Foot of a six-axis welding robot, with room for the cables that follow its turning arm. 300 a year.

Datum: turning axis at the bed; x forward, z up, mm.
- Bed: M16 at (±135, ±135); two 8 mm dowels, radius 125, at 30° and 210°.
- Reducer: seat at z 80, pilot 152 × 22 deep, twelve M8 on a 168 circle, flange 183; 15 mm of grease room below.
- Turret: underside at z 140; its felt ring, radius 149 to 153, wipes a rim at z 139.
- Cable chain: radius 101 to 141, z 18 to 138; from 128° to 196° only above z 108. Its end bolts down at z 16, radius 121, 205°, by two M5, 24 apart.
- Connector plate, 160 × 111, at x −220, from z 2; access plate, 138 × 111, at y 159, from x −88, z 22. Six M5 each.
- Stop pin, 18 mm, at x −165, z 83 to 151: 13 kN sideways, 28 above its seat.
- Zero pin, 8 mm, at radius 165, 158°: the fitter puts it down through the turret, 12 deep into the foot from z 139, to set the turning axis to 0.
- Tilting moment 2.5 kN m; IP40.

The stop pin settles the material. With 13 kN acting 28 mm above a 29 mm seat, the pressure at the seat's mouth reaches about 245 MPa, too much for cast aluminium. Ductile iron takes it and casts well in sand, with three cores: two for the openings and one for the hollow under the reducer.

The foot is 326 square and 18 thick. The tilting moment turns with the arm; over a corner it pulls one anchor hardest, with only 2,500 / (0.27 × √2) ≈ 6.5 kN.

A pedestal of radius 94 lifts the reducer to z 80 and leaves a ring-shaped room for the chain. Its grease chamber ends at z 40, 18 mm under the reducer. The outer drum tapers with 1.2° draft to a rim about 6 mm wide, enough for the felt's 4.

A box swept into the drum carries the connector plate, and the pin's boss hangs from its roof. Seats, rim and plate faces are machined from 2.5 mm of stock.

The model, in FreeCAD:

```python
"""Base."""

import math
import FreeCAD as App
import Part
from FreeCAD import Vector

DRAFT = 1.2  # degrees, on all sand castings
STOCK = 2.5  # machining allowance
LEAD_IN = 0.5  # chamfer of bores and spigots
PITCH = {3: 0.5, 4: 0.7, 5: 0.8, 6: 1, 8: 1.25, 10: 1.5, 12: 1.75, 16: 2}
CLEAR = {3: 3.4, 4: 4.5, 5: 5.5, 6: 6.6, 8: 9, 10: 11, 16: 18}
SINK = {3: 6.5, 4: 8, 5: 10, 6: 11, 8: 15, 10: 18, 16: 33}
ZERO_PIN = 8
CYCLOID_60 = {"pilot": 152, "below": 22, "pcd": 168}
CASE_SCREWS = 12
FOOT, FOOT_CORNER, FOOT_HEIGHT, ANCHOR_SQUARE = 326, 38, 18, 270
DRUM_R, DRUM_WALL, DRUM_TOP = 157, 8, 139
BASE_FLOOR, PEDESTAL_R, J1_SEAT = 14, 94, 80
CHAMBER_FLOOR, CHAMBER_WEB = 40, 10  # grease room under the J1 reducer
BOX_BACK, BOX_WIDTH, BOX_TOP, BOX_WALL, BOX_BLEND = -220, 160, 113, 13, 20
STOP_R, STOP_PIN, STOP_SEAT, STOP_BOSS = 165, 18, 30, 38
HATCH_Y, HATCH_X, HATCH_WIDTH, HATCH_Z, HATCH_RIM = 159, -19, 138, (22, 133), 13  # in the drum's far side, for changing the chain
J1_ZERO_ANGLE, J1_ZERO_BOSS = 158, 20
CHAIN_R, FIXED_END_ANGLE, CHAIN_ANGLE, CHAIN_PAD = 121, 205, 270, 16  # the harness's chain round J1: its fixed end lies behind the connector plate, and its moving end comes to the hatch at J1 = -165
CHAIN_WIDTH = 40
CHAIN_HOLES = 24
LUG_R = 120
X, Z = Vector(1, 0, 0), Vector(0, 0, 1)


def top(z, x=0, y=0):
    return App.Placement(Vector(x, y, z), App.Rotation())


def under(z, x=0, y=0):
    return App.Placement(Vector(x, y, z), App.Rotation(X, 180))


def far(y, x=0, z=0):
    return App.Placement(Vector(x, y, z), App.Rotation(X, -90))


def rear(x, y=0, z=0):
    return App.Placement(Vector(x, y, z), App.Rotation(Vector(0, -1, 0), Vector(0, 0, 1), Vector(-1, 0, 0), "ZXY"))


def polar(r, angle):
    return r * math.cos(math.radians(angle)), r * math.sin(math.radians(angle))


def ring(pcd, count, start=0):
    return [polar(pcd / 2, start + k * 360 / count) for k in range(count)]


def grid(u, v):
    return [(a * u / 2, b * v / 2) for a in (-1, 1) for b in (-1, 1)]


def rectangle(u0, u1, v0, v1, radius):
    return [(u0, v0, radius), (u1, v0, radius), (u1, v1, radius), (u0, v1, radius)]


def slope(length):
    """What the draft takes over that length."""
    return length * math.tan(math.radians(DRAFT))


def outline(corners):
    """A polygon through (u, v) or (u, v, radius)."""
    points = [Vector(c[0], c[1], 0) for c in corners]
    count = len(corners)
    pieces = []  # start, end and arc of each corner
    for k, (u, v, *radius) in enumerate(corners):
        p = points[k]
        if not radius:
            pieces.append((p, p, None))
            continue
        r = radius[0]
        a = (points[k - 1] - p).normalize()
        b = (points[(k + 1) % count] - p).normalize()
        half = a.getAngle(b) / 2
        way = (a + b).normalize()
        reach = r / math.tan(half)
        middle = math.degrees(math.atan2(-way.y, -way.x))
        sweep = 90 - math.degrees(half)
        arc = Part.makeCircle(r, p + way * (r / math.sin(half)), Z, middle - sweep, middle + sweep)
        pieces.append((p + a * reach, p + b * reach, arc))
    edges = []
    for k, (start, end, arc) in enumerate(pieces):
        if arc:
            edges.append(arc)
        edges.append(Part.makeLine(end, pieces[(k + 1) % count][0]))
    return Part.Face(Part.Wire(edges))


def turned(corners):
    """Revolves (radius, height) corners about Z."""
    return outline(corners).rotated(Vector(0, 0, 0), X, 90).revolve(Vector(0, 0, 0), Z, 360)


def prism(face, corners, height):
    return outline(corners).extrude(Vector(0, 0, height)).transformed(face.toMatrix())


def drafted(face, corners, height):
    """A prism on a rectangle, its four sides drafted."""
    d = slope(height)
    mid_u = sum(c[0] for c in corners) / 4
    mid_v = sum(c[1] for c in corners) / 4
    upper = [(u - math.copysign(d, u - mid_u), v - math.copysign(d, v - mid_v), *[r - d for r in radius]) for u, v, *radius in corners]
    wires = [outline(corners).OuterWire, outline(upper).OuterWire.translated(Vector(0, 0, height))]
    return Part.makeLoft(wires, True, True).transformed(face.toMatrix())


def meeting(shape, *bodies):
    """The edges above the bed in which the bodies met."""
    found = []
    for e in shape.Edges:
        middle = e.valueAt((e.FirstParameter + e.LastParameter) / 2)
        if middle.z > 0 and all(b.Shells[0].distToShape(Part.Vertex(middle))[0] < 0.001 for b in bodies):
            found.append(e)
    return found


PLUG_THREAD = 10  # length of the M10x1 thread in a grease port


def drilled(d, depth, kind):
    """Diameter and depth of the drill that goes first."""
    if kind == "tap":
        return round(d - PITCH[d] + 0.01, 1), depth + 3 * PITCH[d]
    if kind == "plug":
        return d - 1, depth
    if kind == "ream":
        return round(d - (0.17 if d < 13 else 0.5), 1), depth + 1
    return d, depth


def holes(face, spots, d, depth, kind="drill", sink=None):
    """Tools for a pattern of holes; sink: (diameter, height above the face)."""
    drill, deep = drilled(d, depth, kind)
    wide = PLUG_THREAD if kind == "plug" else depth
    corners = [(0, -deep - 0.3 * drill), (drill / 2, -deep)]
    if kind != "drill":
        corners += [(drill / 2, -wide), (d / 2, -wide)]
    if sink:
        corners += [(d / 2, 0), (sink[0] / 2, 0), (sink[0] / 2, sink[1]), (0, sink[1])]
    else:
        corners += [(d / 2, 1), (0, 1)]
    tool = turned(corners)
    return [tool.transformed((face * top(0, u, v)).toMatrix()) for u, v in spots]


def tapped(face, spots, size, depth, sink=None):
    return holes(face, spots, size, depth, "tap", sink)


def passing(face, spots, size, depth, sink=0):
    """Clearance holes from the face that the heads bear on, counterbored so high above it."""
    return holes(face, spots, CLEAR[size], depth, "drill", (SINK[size], sink) if sink else None)


J1_UNIT = top(J1_SEAT)
PLATE_FACE = rear(BOX_BACK, z=BOX_TOP / 2)
PLATE_SPOTS = [(u, v) for u in (-72.5, 72.5) for v in (-44, 0, 44)]
ANCHORS = passing(top(FOOT_HEIGHT - 3), grid(ANCHOR_SQUARE, ANCHOR_SQUARE), 16, FOOT_HEIGHT, sink=5)
FLOOR_DOWELS = holes(under(0), ring(250, 4, 60), 8, BASE_FLOOR + 2, "ream")  # they hold the casting on the mill; two opposite ones take dowels in the bed
J1_CASE_THREADS = tapped(J1_UNIT, ring(CYCLOID_60["pcd"], CASE_SCREWS, 15), 8, 18)
PLATE_THREADS = tapped(PLATE_FACE, PLATE_SPOTS, 5, 8)
HATCH_FACE, HATCH_HEIGHT = far(HATCH_Y, HATCH_X, sum(HATCH_Z) / 2), HATCH_Z[1] - HATCH_Z[0]
HATCH_SPOTS = [(u * (HATCH_WIDTH - HATCH_RIM) / 2, v * (HATCH_HEIGHT / 2 - 10)) for u in (-1, 1) for v in (-1, 0, 1)]
HATCH_THREADS = tapped(HATCH_FACE, HATCH_SPOTS, 5, 8)
HATCH_WINDOW = rectangle(HATCH_RIM - HATCH_WIDTH / 2, HATCH_WIDTH / 2 - HATCH_RIM, HATCH_RIM - HATCH_HEIGHT / 2, HATCH_HEIGHT / 2 - HATCH_RIM, 10)
BOX_WINDOW = rectangle(BOX_WALL + 2 - BOX_WIDTH / 2, BOX_WIDTH / 2 - BOX_WALL - 2, BOX_WALL + 0.5 - BOX_TOP / 2, BOX_TOP / 2 - BOX_WALL - 1, 8)
EARTH_SPOT = (-104, 66)
BASE_EARTH_THREAD = tapped(top(BASE_FLOOR + 8), [EARTH_SPOT], 4, 8, sink=(20, 3))  # spot-faced, and masked when painting
BONDING_THREAD = tapped(top(FOOT_HEIGHT - 2), [(-106, 148)], 6, 10, sink=(14, 3))  # likewise, for the earth strap of the welding cell
STOP_BORE = holes(top(BOX_TOP - 1, -STOP_R), [(0, 0)], STOP_PIN, STOP_SEAT + 2, "ream", (STOP_PIN + 1, 5))
STOP_FOOT = BOX_TOP - STOP_SEAT
STOP_SCREW = passing(rear(-STOP_R - STOP_BOSS / 2, z=STOP_FOOT + 9), [(0, 0)], 6, STOP_BOSS / 2)
BASE_ZERO = holes(top(DRUM_TOP), [polar(STOP_R, J1_ZERO_ANGLE)], ZERO_PIN, 12, "ream")
CHAIN_SPOTS = [(0, side * CHAIN_HOLES / 2) for side in (-1, 1)]
FIXED_END = App.Placement(Vector(0, 0, 0), App.Rotation(Z, FIXED_END_ANGLE - CHAIN_ANGLE)) * top(CHAIN_PAD, *polar(CHAIN_R, CHAIN_ANGLE))
FIXED_END_THREADS = tapped(FIXED_END, CHAIN_SPOTS, 5, 9.5)
J1_INLET = holes(rear(-PEDESTAL_R - 1, z=CHAMBER_FLOOR + 9), [(0, 0)], 10, 24, "plug")


def box_plan(z, inset):
    """The connector box, swept into the drum."""
    back = BOX_BACK - STOCK - slope(BOX_TOP) + inset
    half = BOX_WIDTH / 2 + slope(BOX_TOP)
    y = half + BOX_BLEND
    x = -math.sqrt((DRUM_R - 0.5 + BOX_BLEND) ** 2 - y ** 2)
    angle = math.degrees(math.atan2(y, x))
    half -= inset
    sides = Part.makePolygon([Vector(x, -half, z), Vector(back, -half, z), Vector(back, half, z), Vector(x, half, z)])
    return Part.Wire([
        *sides.Edges,
        Part.makeCircle(BOX_BLEND + inset, Vector(x, y, z), Z, 270, angle + 180),
        Part.makeCircle(DRUM_R - 0.5 - inset, Vector(0, 0, z), Z, -angle, angle),
        Part.makeCircle(BOX_BLEND + inset, Vector(x, -y, z), Z, 180 - angle, 90),
    ])


def base_outside():
    foot = drafted(top(-STOCK), rectangle(-FOOT / 2, FOOT / 2, -FOOT / 2, FOOT / 2, FOOT_CORNER), FOOT_HEIGHT + STOCK)
    foot = foot.makeFillet(2, [e for e in foot.Edges if e.CenterOfMass.z > FOOT_HEIGHT - 0.01])
    drum = turned([(0, 5), (DRUM_R + 3.2, 5), (DRUM_R + 3.2, FOOT_HEIGHT), (DRUM_R, FOOT_HEIGHT, 3), (DRUM_R - slope(DRUM_TOP - FOOT_HEIGHT), DRUM_TOP + STOCK), (0, DRUM_TOP + STOCK)])
    body = foot.fuse(drum).removeSplitter()

    box = Part.makeLoft([box_plan(-STOCK, 0), box_plan(BOX_TOP, slope(BOX_TOP + STOCK))], True, True)
    box = box.makeFillet(4, [e for e in box.Edges if e.CenterOfMass.z > BOX_TOP - 0.01 and e.CenterOfMass.x > BOX_BACK + 5])
    base = body.fuse(box).removeSplitter()
    base = base.makeFillet(3, meeting(base, body, box))

    # pad of the hatch, and boss of the zero hole
    half, face = HATCH_WIDTH / 2 + slope(HATCH_Z[1]), HATCH_Y + STOCK + slope(HATCH_Z[1])
    pad = drafted(top(-STOCK), [(HATCH_X - half, PEDESTAL_R), (HATCH_X + half, PEDESTAL_R), (HATCH_X + half, face, 5), (HATCH_X - half, face, 5)], HATCH_Z[1] + STOCK)
    boss = drafted(
        App.Placement(Vector(0, 0, BOX_TOP - 6), App.Rotation(Z, J1_ZERO_ANGLE)),
        rectangle(DRUM_R - 20, STOP_R + J1_ZERO_BOSS / 2, -J1_ZERO_BOSS / 2, J1_ZERO_BOSS / 2, 9),
        DRUM_TOP + STOCK - BOX_TOP + 6,
    )
    return base.fuse(pad).removeSplitter().fuse(boss).removeSplitter()


def base_cores():
    # the harness's room round the pedestal, and the reducer's seat
    inner = DRUM_R - DRUM_WALL - slope(DRUM_TOP)
    high, seat, bore = DRUM_TOP + 10, J1_SEAT + STOCK, CYCLOID_60["pilot"] / 2 - STOCK
    room = turned([(0, CHAMBER_FLOOR), (bore - 1, CHAMBER_FLOOR, 3), (bore, seat), (PEDESTAL_R, seat), (PEDESTAL_R + 2, BASE_FLOOR, 5), (inner - 1, BASE_FLOOR, 5), (inner + 2.5, high), (0, high)])
    room = room.cut(Part.makeCone(9.4, 9, BASE_FLOOR + 5, Vector(*EARTH_SPOT, 5)))

    window = prism(rear(-LUG_R + 8, z=BOX_TOP / 2), BOX_WINDOW, 140)
    half = STOP_BOSS / 2  # the stop pin's boss hangs from the roof
    window = window.cut(prism(rear(half - STOP_R), [(-half, STOP_FOOT, 5), (half, STOP_FOOT, 5), (half + STOP_SEAT, BOX_TOP), (-half - STOP_SEAT, BOX_TOP)], STOP_BOSS))

    # the pad of the chain's fixed end is left standing
    chain_pad = drafted(FIXED_END * top(-8), rectangle(-12, 12, 1 - CHAIN_WIDTH / 2, CHAIN_WIDTH / 2 - 1, 5), 8)
    room = room.fuse(window).cut(chain_pad)

    hatch = prism(HATCH_FACE * top(-50), HATCH_WINDOW, 85)
    hollow = turned([(0, -25), (76, -25), (78, -STOCK), (74, CHAMBER_FLOOR - CHAMBER_WEB, 8), (0, CHAMBER_FLOOR - CHAMBER_WEB)])
    return room, hatch, hollow


base = base_outside()
for core in base_cores():
    base = base.cut(core)

# bed, top, connector plate and hatch are faced off
base = base.common(Part.makeBox(500, 500, DRUM_TOP, Vector(BOX_BACK, -250, 0)))
base = base.cut(Part.makeBox(FOOT, FOOT - HATCH_Y, DRUM_TOP - HATCH_Z[0] + 1, Vector(-FOOT / 2, HATCH_Y, HATCH_Z[0] - 1)))
base = base.cut(Part.makeCylinder(PEDESTAL_R + 3, STOCK + 1, Vector(0, 0, J1_SEAT)))

pilot, depth = CYCLOID_60["pilot"] / 2, CYCLOID_60["below"] + 2
j1_bore = turned([(0, 0), (pilot + LEAD_IN, 0), (pilot, -LEAD_IN), (pilot, -depth), (0, -depth)])
base = base.cut(j1_bore.translated(Vector(0, 0, J1_SEAT)))

for tools in (J1_CASE_THREADS, ANCHORS, FLOOR_DOWELS, PLATE_THREADS, HATCH_THREADS, BASE_EARTH_THREAD, J1_INLET,
              BONDING_THREAD, STOP_BORE, STOP_SCREW, BASE_ZERO, FIXED_END_THREADS):
    base = base.cut(tools)

result = base.removeSplitter()
Part.show(result)
```
